Thumb stick for a toy quadcopter's transmitter. Two go into each set, so 200,000 are needed a year. Heights are from the joystick's pivot, in mm.

- Joystick shaft: steel, 3 thick, knurled at its end, which is at height 23. The stick goes on last, from the front, and must stay on without glue or screw.
- Below it, a dome's neck ends at height 15 and is 5.2 across there. The joint should look continuous.
- The stick tilts 25° each way, also on both axes at once. A raised ring round it has its top at height 12.2 and radius 16 to 17.
- The thumb rests on the end, near height 37, and pushes sideways with 1 N. It must not slip.
- The ring belongs to a chromed bezel, and the stick should match it.

A press fit on the knurl answers the wish for no glue or screw. The bore narrows from 3.05 mm at its mouth to 2.90 mm at its end. The stick thus starts easily and grips hardest on the knurled end, with 8 mm of shaft inside.

ABS is the choice because it moulds crisply and takes chrome plating well, which matches the bezel.

The foot is 5.2 mm across, like the dome's neck, and the stick widens to 8.4 mm for the thumb. Four rings at 2 mm pitch give the sides grip. The end at height 37.5 is a rim round a deep hollow, so the thumb has an edge to push on. The hollow also keeps the head from being a thick lump that would sink under the plating.

With both axes at 25° the lowest wide ring still passes about 4 mm above the bezel's ring. The mould splits along the axis, with a core from each end.

The part in build123d (millimetres):

```python
"""Stick. Its origin is the stick's pivot; it is pressed on the knurled end of the joystick's shaft."""

from build123d import *

DOME_R = 12.8
STICK_TIP = 37.5
LEVER_D, LEVER_Z = 3, (5.6, 23)              # the joystick's steel shaft, from its shoulder to its end

foot, end = DOME_R + 2.2, LEVER_Z[1] + 0.2
rings = [(r, 23 + 2 * k + dz) for k in range(4) for r, dz in ((4.2, 0), (4.2, 0.9), (3.8, 1.45))]
with BuildPart() as stick:
    with BuildSketch(Plane.XZ):
        Polygon((LEVER_D / 2 + 0.025, foot), (2.6, foot + 0.05), (2.9, 19), (3.6, 21.5), *rings, (3.4, 32.4), (4.2, 34), (4.2, STICK_TIP - 0.6), (3.8, STICK_TIP - 0.03),
                (2.8, STICK_TIP), (2.1, 33), (1.9, end + 1.8), (0, end + 1.4), (0, end), (LEVER_D / 2 - 0.048, end), align=None)
    revolve(axis=Axis.Z)

result = stick.part
```
